Between a motor's tachometer cover and its encoder housing goes a part that centres the encoder. Datum: front joint, z rearward, y up.

- Cover: 80 mm bore, 8.5 deep, with O-ring lead-in; face 121 mm across. Four M5 x 60 screws on 108 mm at 45° clamp this part; their threads start at z -45.5 and need at least 8 mm. Heads 8.5 mm, on 1 mm sealing washers. Round each screw an O-ring lies in an 8.8 mm seat in the cover's face, which this part must close.
- Encoder: end face at z 6, 50 mm pilot 3 long, then 58 mm body; three M4 threads on 42 mm, one at the top. A 19 mm coupling reaches to z 3.5.
- Encoder housing: joint at z 19, 74 mm spigot 7 long, 100 mm collar, four M4 x 20 screws on 88 mm at 80°, 170°, 260° and 350°, entering 8 mm.

Coolant jets. Encoder and adapter come off together for service. 3,000 a year.

The encoder must run true to the shaft, so both spigot fits and its pilot are turned in one die casting of A380.

A 4 mm web at z 2 to 6 carries the encoder. Its pilot sits in a 50.02 mm bore, 2.5 mm deep, so the end face seats before the 58 mm shoulder touches. The M4 screws come from the front, and a 26 mm hole passes the coupling.

The M5 screws stand at 54 mm radius, near the edge. Four lugs reach out to 59.5 mm to surround them and to close the O-ring seats, which reach 58.4 mm. Scallops cut down to z 4.5 seat the heads: 60 less 45.5, 4.5 and 1 mm leaves 9 mm of thread.

The front spigot has an O-ring groove, the rear bore a lead-in. A ring pocket from the front keeps the walls even and leaves a 4 mm deck, with bosses for the M4 threads. Between the lugs are four shallow recesses. Two notches help to part the rear joint.

The model, in CadQuery:

```python
"""Encoder adapter."""

import math
import cadquery as cq

STOCK = 0.5
DRAFT_IN, DRAFT_OUT = 3, 1.5
EDGE = 0.5  # lead-in chamfers
SLIP = 0.08  # play of a spigot, off its diameter
SPIGOT_L, REGISTER_L = 7, 7.5
GROOVE_W = 2.65
GROOVE_DEPTH = 1.5
GROOVE_LAND = 2.2
RING_LEAD = (1.8, 20)  # length and angle of the lead-in that an O-ring passes, ISO 3601-2
PRY_W, PRY_DEPTH, PRY_ANGLES = 8, 1.3, (20, 250)  # two notches for a screwdriver in the rear joint
PITCH = {2.5: 0.45, 3: 0.5, 4: 0.7, 5: 0.8, 6: 1, 8: 1.25, 10: 1.5}
TAP_DRILL = {2.5: 2.05, 3: 2.5, 4: 3.3, 5: 4.2, 6: 5, 8: 6.8, 10: 8.5}
CLEARANCE = {2.5: 2.9, 3: 3.4, 4: 4.5, 5: 5.5, 8: 9}
SIZE = 190
HALF = SIZE / 2
COVER_PCD = 108
ADAPTER_L = 19
ADAPTER_R = (55.5, 54.5)
LUG_R = 59.5
LUG_W = 24
LUG_L = 17
SCALLOP_W = 11
SCALLOP_Z = 4.5
RECESS_W, RECESS_DEPTH = 21, 1.5
ADAPTER_REGISTER_D, CUP_REGISTER_D = 80, 74
WEB_Z, WEB_HOLE_D, ADAPTER_HOLLOW_R, ADAPTER_POCKET_R, ADAPTER_DECK = (2, 6), 26, 35.5, (42.1, 50), 15
ENCODER_PILOT_D = 50
ENCODER_PCD = 42
CUP_TURN = 35
CUP_COLLAR_R = (50, 49)
CUP_PCD = 88
CUP_SEAT_W = 8.6
CUP_SCREW_ANGLE = 45


def tan(angle):
    return math.tan(math.radians(angle))


def spigot(register_d, outer_r, face=0, way=-1):
    """A spigot that stands out from a joint face, from its tip to the face's rim."""
    r, tip = (register_d - SLIP) / 2, face + way * SPIGOT_L
    return [(r - EDGE, tip), (r, tip - way * EDGE), (r, face), (outer_r, face)]


def ring_groove(register_d, face=0, way=-1):
    """Root radius and flanks of the O-ring groove in a spigot."""
    return (register_d / 2 - GROOVE_DEPTH, *sorted((face + way * GROOVE_LAND, face + way * (GROOVE_LAND + GROOVE_W))))


def register(d, face, depth, inner_r, way=-1, lead=0.8, angle=45):
    """A bore with a lead-in and a floor, from its mouth inward."""
    return [(d / 2 + lead * tan(angle), face), (d / 2, face + way * lead), (d / 2, face + way * depth), (inner_r, face + way * depth)]


ADAPTER_SPIGOT = spigot(ADAPTER_REGISTER_D, LUG_R + 2)
ADAPTER_REGISTER = register(CUP_REGISTER_D, ADAPTER_L, REGISTER_L, CUP_REGISTER_D / 2 - 2, -1, *RING_LEAD)
ADAPTER_PILOT = register(ENCODER_PILOT_D + 0.02, WEB_Z[1] + 2.5, 2.5, WEB_HOLE_D / 2 - 1, lead=EDGE)


def outline(points):
    """A closed outline; a third number rounds that corner."""
    corners = [p[:2] for p in points]
    sketch = cq.Sketch().polygon([*corners, corners[0]])
    for x, y, radius in (p for p in points if len(p) == 3):
        sketch = sketch.reset().vertices(cq.selectors.NearestToPointSelector((x, y, 0))).fillet(radius)
    return sketch.reset()


def revolved(points):
    return cq.Workplane("XZ").placeSketch(outline(points)).revolve(360, (0, 0, 0), (0, 1, 0))


def turn_off(contour, z):
    """What lies between a contour and the level z."""
    return revolved([*contour, (contour[-1][0], z), (contour[0][0], z)])


def bore_out(contour):
    """What lies between a contour and the axis."""
    return revolved([*contour, (0, contour[-1][1]), (0, contour[0][1])])


def groove(r, z0, z1):
    return revolved([(r, z0), (r + 4, z0), (r + 4, z1), (r, z1)])


def radial_slots(r0, r1, width, z, count=1, start=0):
    """Slot outlines around the axis, their ends centred at r0 and r1."""
    return (
        cq.Workplane("XY", origin=(0, 0, z))
        .polarArray((r0 + r1) / 2, start, 360, count)
        .slot2D(r1 - r0 + width, width)
    )


def bolt_circle(pcd, count, start, z):
    return cq.Workplane("XY", origin=(0, 0, z)).polarArray(pcd / 2, start, 360, count)


def adapter_casting():
    end, tip, bore_r = ADAPTER_L + STOCK, -SPIGOT_L - STOCK, CUP_REGISTER_D / 2 - STOCK
    pilot_r, deck, (inner, outer) = ENCODER_PILOT_D / 2 - STOCK, ADAPTER_DECK, ADAPTER_POCKET_R

    casting = revolved([
        (WEB_HOLE_D / 2 + 0.3, WEB_Z[0]), (ADAPTER_HOLLOW_R - 0.2, WEB_Z[0], 2), (ADAPTER_HOLLOW_R + 0.3, tip), (ADAPTER_REGISTER_D / 2 + STOCK, tip),
        (ADAPTER_REGISTER_D / 2 + 0.8, -STOCK), (inner - 0.8, -STOCK), (inner, deck, 1.5), (outer, deck, 1.5), (outer + 0.8, -STOCK),
        (ADAPTER_R[0], -STOCK), (ADAPTER_R[1], end, 1), (bore_r + 0.2, end), (bore_r - 0.4, WEB_Z[1] + 2.5, 1.5),
        (pilot_r + 0.2, WEB_Z[1] + 2.5), (pilot_r, WEB_Z[1] + STOCK, 0.8), (WEB_HOLE_D / 2, WEB_Z[1] + STOCK),
    ])

    lug_x = math.sqrt(LUG_R**2 - (LUG_W / 2) ** 2)
    lug = (
        cq.Workplane("XY", origin=(0, 0, -STOCK))
        .moveTo(LUG_R - 7.5, -LUG_W / 2)
        .lineTo(lug_x, -LUG_W / 2)
        .threePointArc((LUG_R, 0), (lug_x, LUG_W / 2))
        .lineTo(LUG_R - 7.5, LUG_W / 2)
        .close()
        .extrude(LUG_L + STOCK, taper=DRAFT_OUT)
    )
    for k in range(4):
        casting = casting.union(lug.rotate((0, 0, 0), (0, 0, 1), 45 + 90 * k))

    cover_bosses = radial_slots(COVER_PCD / 2, LUG_R, SCALLOP_W + 5.5, deck + 1, 4, 45).extrude(-deck - 1 - STOCK, taper=DRAFT_IN)
    cup_bosses = radial_slots(inner, ADAPTER_R[1], CUP_SEAT_W, deck + 1, 4, CUP_SCREW_ANGLE + CUP_TURN).extrude(2 - deck, taper=DRAFT_IN)
    bosses = cover_bosses.union(cup_bosses).intersect(cq.Workplane("XY").circle(ADAPTER_R[1] - 2.5).extrude(1.5 * ADAPTER_L, both=True))
    casting = casting.union(bosses)

    casting = casting.cut(radial_slots(COVER_PCD / 2, LUG_R + 5, SCALLOP_W + 1.2, end, 4, 45).extrude(SCALLOP_Z - end, taper=2))

    recess_r = ADAPTER_R[1] - RECESS_DEPTH
    recess_x = math.sqrt(recess_r**2 - (RECESS_W / 2) ** 2)
    recess = (
        cq.Workplane("XY", origin=(0, 0, end))
        .moveTo(recess_x, -RECESS_W / 2)
        .lineTo(ADAPTER_R[1] + 8, -RECESS_W / 2)
        .lineTo(ADAPTER_R[1] + 8, RECESS_W / 2)
        .lineTo(recess_x, RECESS_W / 2)
        .threePointArc((recess_r, 0), (recess_x, -RECESS_W / 2))
        .close()
        .extrude(SCALLOP_Z - end, taper=2)
    )
    for k in range(4):
        casting = casting.cut(recess.rotate((0, 0, 0), (0, 0, 1), 90 * k))

    # Cast into the rear joint face: one at the side and one underneath
    for angle in PRY_ANGLES:
        notch = radial_slots(CUP_COLLAR_R[0] - 2.5 + PRY_W / 2, HALF, PRY_W, end, start=angle)
        casting = casting.cut(notch.extrude(-PRY_DEPTH - STOCK, taper=10))
    return casting


adapter = (
    adapter_casting()
    .cut(turn_off([(0, -SPIGOT_L), *ADAPTER_SPIGOT], -SPIGOT_L - 2))
    .cut(groove(*ring_groove(ADAPTER_REGISTER_D)))
    .cut(turn_off([(0, ADAPTER_L), (LUG_R, ADAPTER_L)], ADAPTER_L + 2))
    .cut(bore_out(ADAPTER_REGISTER))
    .cut(bore_out(ADAPTER_PILOT))
)

scallop_holes = bolt_circle(COVER_PCD, 4, 45, 0).circle(CLEARANCE[5] / 2).extrude(SCALLOP_Z)
encoder_holes = bolt_circle(ENCODER_PCD, 3, 90, WEB_Z[1]).circle(CLEARANCE[4] / 2).extrude(WEB_Z[0] - WEB_Z[1])
cup_threads = bolt_circle(CUP_PCD, 4, CUP_SCREW_ANGLE + CUP_TURN, ADAPTER_L).circle(4 / 2).extrude(-10)
cup_drills = bolt_circle(CUP_PCD, 4, CUP_SCREW_ANGLE + CUP_TURN, ADAPTER_L).circle(TAP_DRILL[4] / 2).extrude(-10 - 3 * PITCH[4])

result = adapter.cut(scallop_holes).cut(encoder_holes).cut(cup_threads).cut(cup_drills)
```
